Two of the four rotors on a 161 g toy quadcopter turn clockwise, seen from above. This is their propeller. Datum: the hub's foot on the rotor axis, z up.

- Thrust: 0.4 N in hover at 4,500 rpm, for no more than 5.7 mN m; 0.7 N at full throttle on a fresh cell.
- Driving spigot: 3.6 mm round up to z 2, then two flats 2.8 mm apart up to z 6.5, with a pilot hole for a 1.4 mm screw in its top.
- The arm below rises to z -3.
- Radius: at most 68 mm, or a folded blade touches the floor.
- It will hit walls and furniture, and should bend before it breaks.
- 80,000 a year.

Little torque is on offer, so the disc should be as large as the floor allows: two blades of 67.5 mm radius. Polypropylene bends on impact and springs back.

The blade is widest at 21 mm radius, with a chord of about 21 mm at 24° to the disc. By 57 mm it has narrowed to 13 mm at 16°, because the outer part moves faster. Thickness falls from 1.6 mm at the hub to 1.0 mm at the tip. The edges are 0.8 mm blunt, so that they fill in the mould. The lowest edge stays above the hub's foot, over 3 mm clear of the arm.

The shape is an anticlockwise propeller mirrored, which gives the clockwise hand with equal thrust.

The hub's socket follows the spigot with 0.1 mm of play. Over it a 1 mm floor takes the screw's head in a 3.2 mm recess.

The model, in CadQuery:

```python
"""Propeller B."""

import math
import cadquery as cq

RIB_DRAFT = 0.6
GAP = 0.1  # between mouldings that sit in each other
SMALL_CLEAR = 1.5
SMALL_HEAD_ROOM = 3.2
SPIGOT_D = 3.6
SPIGOT_FLATS = 2.8
SPIGOT_H = 6.5
SPIGOT_ROUND = 2
HUB_D, HUB_H, PROP_SCREW_Z = 5.9, 9.3, 7.6
BLADE_EDGE = 0.8  # blunt edges that fill in the mould
BLADE = [(0, 4.8, -1.1, -4.8, -1.1, 0.3, 1.6), (6, 5.9, -0.2, -5.8, -3.3, 0.8, 1.5), (12, 6, 0.1, -9.4, -6.2, 1.2, 1.4),
         (17, 6, 0.1, -12.3, -8.1, 1.4, 1.3), (21, 6, 0.1, -13.1, -8.5, 1.5, 1.3), (27, 6, 0.1, -12.3, -7.8, 1.4, 1.2),
         (57, 6, 0.1, -6.9, -3.7, 0.8, 1.0), (61, 5.5, 0, -6.2, -3.2, 0.7, 1.0), (64, 3.3, -0.3, -5.6, -2.8, 0.5, 1.0),
         (66.5, -0.5, -1.1, -5.1, -2.4, 0.2, 1.0), (67.5, -2.8, -1.7, -4.4, -2.2, 0.1, 1.0)]
BLADE_TWIST, BLADE_SECTIONS = 0.2, 25


def slope(height, angle):
    return height * math.tan(math.radians(angle))


def post(d, z0, z1, draft=RIB_DRAFT):
    """A drafted boss or cored hole that is d across at its tip, z1."""
    root = d / 2 + slope(abs(z1 - z0), draft)
    low, high = (root, d / 2) if z1 > z0 else (d / 2, root)
    return cq.Workplane(obj=cq.Solid.makeCone(low, high, abs(z1 - z0), pnt=cq.Vector(0, 0, min(z0, z1))))


def bore(d, z0, z1):
    """A plain hole from its mouth at z0 to z1."""
    return cq.Workplane("XY", origin=(0, 0, z0)).circle(d / 2).extrude(z1 - z0)


def spigot(play, z0, height):
    """Round at its root, with two driving flats above."""
    d = SPIGOT_D + play - 2 * slope(SPIGOT_ROUND, RIB_DRAFT)
    length = height - SPIGOT_ROUND
    flats = (
        cq.Workplane("XY", origin=(0, 0, z0 + SPIGOT_ROUND))
        .rect(SPIGOT_FLATS + play, 2 * SPIGOT_D)
        .extrude(length, taper=RIB_DRAFT)
        .intersect(post(d - 2 * slope(length, RIB_DRAFT), z0 + SPIGOT_ROUND, z0 + height))
    )
    return post(d, z0, z0 + SPIGOT_ROUND + play).union(flats)


def even_rows(rows, count):
    """Rows at even steps along the leading edge, on curves through the given ones that never overshoot them."""
    steps = [math.dist(a[:2], b[:2]) for a, b in zip(rows, rows[1:])]
    rates = [[(v - u) / h for u, v in zip(a, b)] for a, b, h in zip(rows, rows[1:], steps)]
    slopes = [[1, 0, BLADE_TWIST, 0, -BLADE_TWIST, 0, 0], *([2 * p * q / (p + q) if p * q > 0 else 0 for p, q in zip(a, b)] for a, b in zip(rates, rates[1:])), rates[-1]]
    out = []
    for i in range(count):
        s, k = i * sum(steps) / (count - 1), 0
        while k < len(steps) - 1 and s > steps[k]:
            s, k = s - steps[k], k + 1
        t, h = s / steps[k], steps[k]
        out.append([(1 + 2 * t) * (1 - t) ** 2 * a + t * (1 - t) ** 2 * h * p + t * t * (3 - 2 * t) * b + t * t * (t - 1) * h * q
                    for a, b, p, q in zip(rows[k], rows[k + 1], slopes[k], slopes[k + 1])])
    return out


def blade_stations():
    """Both blades from tip to tip: x, the edge toward +y, the edge toward -y, camber and thickness."""
    one = [(r, (y1, HUB_H + z1), (y0, HUB_H + z0), camber, t) for r, y1, z1, y0, z0, camber, t in even_rows(BLADE, BLADE_SECTIONS)]
    return [(-r, (-b[0], b[1]), (-a[0], a[1]), camber, t) for r, a, b, camber, t in one[:0:-1]] + one


def blade_section(x, a, b, camber, thickness):
    """Two parabolas between blunt edges."""
    y, z = (a[0] + b[0]) / 2, (a[1] + b[1]) / 2 + 2 * camber
    edge, bulge = BLADE_EDGE / 2, thickness - BLADE_EDGE / 2
    return (
        cq.Workplane("YZ", origin=(x, 0, 0))
        .moveTo(a[0], a[1] - edge)
        .bezier([(a[0], a[1] - edge), (y, z - bulge), (b[0], b[1] - edge)])
        .lineTo(b[0], b[1] + edge)
        .bezier([(b[0], b[1] + edge), (y, z + bulge), (a[0], a[1] + edge)])
        .close()
        .val()
    )


def make_propeller_a():
    """Turns anticlockwise, seen from above."""
    blades = cq.Solid.makeLoft([blade_section(*station) for station in blade_stations()])
    return (
        cq.Workplane(obj=blades)
        .union(post(HUB_D - 0.2, HUB_H - 1.1, 0))
        .cut(spigot(GAP, 0, SPIGOT_H + GAP))
        .cut(bore(SMALL_HEAD_ROOM, HUB_H + 1, PROP_SCREW_Z))
        .cut(bore(SMALL_CLEAR, PROP_SCREW_Z, SPIGOT_H))
    )


def make_propeller_b():
    """Turns clockwise."""
    return make_propeller_a().mirror("XZ")


result = make_propeller_b()
```
